This panel carries a robot's stop, reset, main switch, brake release, charge socket and sounder, all on keyed 22 mm barrels (IEC 60947-5-1), and two 60 mm outlet fans with holes on 50 mm. Its inner face passes 267 mm behind the column axis at 232 mm above the floor and leans 4° forward, behind a cover window 124 mm wide, from 90 below to 102 above that point, with a 7 mm foam seal round it. It meets the base plate's top at 106 mm (4.5 mm holes 258 behind the axis, ±50) and a deck's underside at 352 (countersunk M3, 219 behind, ±45); a distance sensor 22 wide and 24 high, on the base plate 270 behind the axis, must look out below the window, a hand may hit the stop with 100 N, and 25 are made a year.

The panel has to stand on the chassis, so that the cover can come off without any wiring. One 2 mm aluminium sheet, laser cut and bent into a flange at each end, does that: the lower flange stands on the base plate, the upper lies under the deck. Press-in nuts in both take screws from outside.

The width is 138 mm, the window's 124 plus 7 of seal on each side. Controls get 22.5 mm holes with a keyway, so they can't turn. The fans blow through rows of 4 mm slots with 3 mm webs, which keep fingers out.

A notch 44 mm wide below the seal clears the distance sensor's view and splits the lower flange into two feet.

A 100 N blow bends the 245 mm span with about 6.1 N m. Across the two holes in the stop's row, 93 mm of sheet remains: 98 MPa. At the fans' middle row only 38 mm remains, but the moment is lower and the stress is similar.

The part in CadQuery (millimetres):

```python
"""Rear panel. Its feet stand on the base plate, and its top flange lies under the scanner deck.

The origin is on its inner face, 267 behind the column axis and 232 above the floor; x points right as seen from behind, y up the panel's slope, z outward.
"""

import math
import cadquery as cq

BASE_Z, BASE_T = 100, 6
BASE_TOP = BASE_Z + BASE_T
LOWER_POST, UPPER_POST = 148, 95
DECK_T = 3
EQUIPMENT_Z = BASE_TOP + LOWER_POST
EQUIPMENT_TOP = EQUIPMENT_Z + DECK_T
SCANNER_Z = EQUIPMENT_TOP + UPPER_POST
CORNERS = [(1, -1), (-1, -1), (1, 1), (-1, 1)]
CLEAR = {3: 3.4, 4: 4.5, 5: 5.5, 6: 6.6, 8: 9}
CLINCH = {3: (4.2, 6.3, 1.5), 4: (5.4, 7.9, 2), 6: (8.7, 11, 4)}  # hole, body, height
BEND_R = 2
PANEL_Y, PANEL_Z, PANEL_LEAN = 267, 232, 4  # its inner face; it stands on the chassis, behind a window in the rear cover
PANEL_W, PANEL_T, PANEL_FOOT_Y, PANEL_TOP_Y = 138, 2, 248, 209
PANEL_FOOT_SCREWS, PANEL_TOP_SCREWS = [(50, 258), (-50, 258)], [(45, 219), (-45, 219)]
PANEL_NOTCH = (44, -100)  # width and upper edge of the opening for the rear range radar
CONTROL_HOLE, KEYWAY = 22.5, (3.2, 1.7)  # IEC 60947-5-1 controls; the keyway's width and depth
STOP_AT, RESET_AT, SWITCH_AT, CHARGE_AT, SOUNDER_AT, RELEASE_AT = (34, 4), (-34, 4), (-34, -68), (34, -70), (0, -30), (40, -35)  # seen from behind
CONTROLS = [STOP_AT, RESET_AT, SWITCH_AT, CHARGE_AT, SOUNDER_AT, RELEASE_AT]
FANS = [(-32, 68), (32, 68)]
FAN_PITCH = 50
FAN_HOLE = 50
FAN_HOLES = [(sx * FAN_PITCH / 2, sy * FAN_PITCH / 2) for sx, sy in CORNERS]
FAN_SCREWS = [(x + u, y + v) for x, y in FANS for u, v in FAN_HOLES]
VENT_W, VENT_PITCH = 4, 7


def shifted(places, holes):
    return [(x + u, y + v) for x, y in places for u, v in holes]


LEAN = math.radians(PANEL_LEAN)
PANEL_PLANE = cq.Plane(origin=(0, PANEL_Y, PANEL_Z), xDir=(-1, 0, 0), normal=(0, math.cos(LEAN), math.sin(LEAN)))


def sheet_point(z, out):
    """Where the panel's sheet passes this height, this far out from its inner face."""
    return PANEL_Y + out / math.cos(LEAN) - (z - PANEL_Z) * math.tan(LEAN), z


PANEL_FLANGES = [(BASE_TOP + PANEL_T / 2, PANEL_FOOT_SCREWS, 4), (SCANNER_Z - PANEL_T / 2, PANEL_TOP_SCREWS, 3)]  # z, screws, thread


def panel_openings():
    depth = 80
    keyway_h = CONTROL_HOLE / 2 + KEYWAY[1]
    openings = (
        cq.Workplane("XY", origin=(0, 0, -depth / 2))
        .moveTo(0, PANEL_NOTCH[1] - 50)
        .rect(PANEL_NOTCH[0], 100)
        .extrude(depth)
        .edges("|Z")
        .fillet(4)
        .pushPoints(CONTROLS)
        .circle(CONTROL_HOLE / 2)
        .extrude(depth)
        .pushPoints(shifted(CONTROLS, [(0, keyway_h / 2)]))
        .rect(KEYWAY[0], keyway_h)
        .extrude(depth)
        .pushPoints(FAN_SCREWS)
        .circle(CLEAR[4] / 2)
        .extrude(depth)
    )
    for row in range(-3, 4):
        length = round(2 * math.sqrt((FAN_HOLE / 2) ** 2 - (row * VENT_PITCH) ** 2))
        openings = openings.pushPoints(shifted(FANS, [(0, row * VENT_PITCH)])).slot2D(length, VENT_W).extrude(depth)
    return openings


# the folded sheet as it stands on the robot, with sharp bends
sheet = (
    cq.Workplane("YZ", origin=(-PANEL_W / 2, 0, 0))
    .polyline([
        (PANEL_FOOT_Y, BASE_TOP),
        sheet_point(BASE_TOP, PANEL_T),
        sheet_point(SCANNER_Z, PANEL_T),
        (PANEL_TOP_Y, SCANNER_Z),
        (PANEL_TOP_Y, SCANNER_Z - PANEL_T),
        sheet_point(SCANNER_Z - PANEL_T, 0),
        sheet_point(BASE_TOP + PANEL_T, 0),
        (PANEL_FOOT_Y, BASE_TOP + PANEL_T),
    ])
    .close()
    .extrude(PANEL_W)
)
for z, screws, size in PANEL_FLANGES:
    holes = cq.Workplane("XY", origin=(0, 0, z - PANEL_T)).pushPoints(screws).circle(CLINCH[size][0] / 2).extrude(2 * PANEL_T)
    sheet = sheet.cut(holes)

# in the panel's own frame: the bends, inside and outside, then the openings
panel = (
    cq.Workplane(obj=sheet.val().moved(cq.Location(PANEL_PLANE).inverse))
    .edges("|X")
    .edges(">>Z[-2]")
    .fillet(BEND_R)
    .edges("|X")
    .edges(">Z")
    .fillet(BEND_R + PANEL_T)
    .cut(panel_openings())
)

result = panel
```
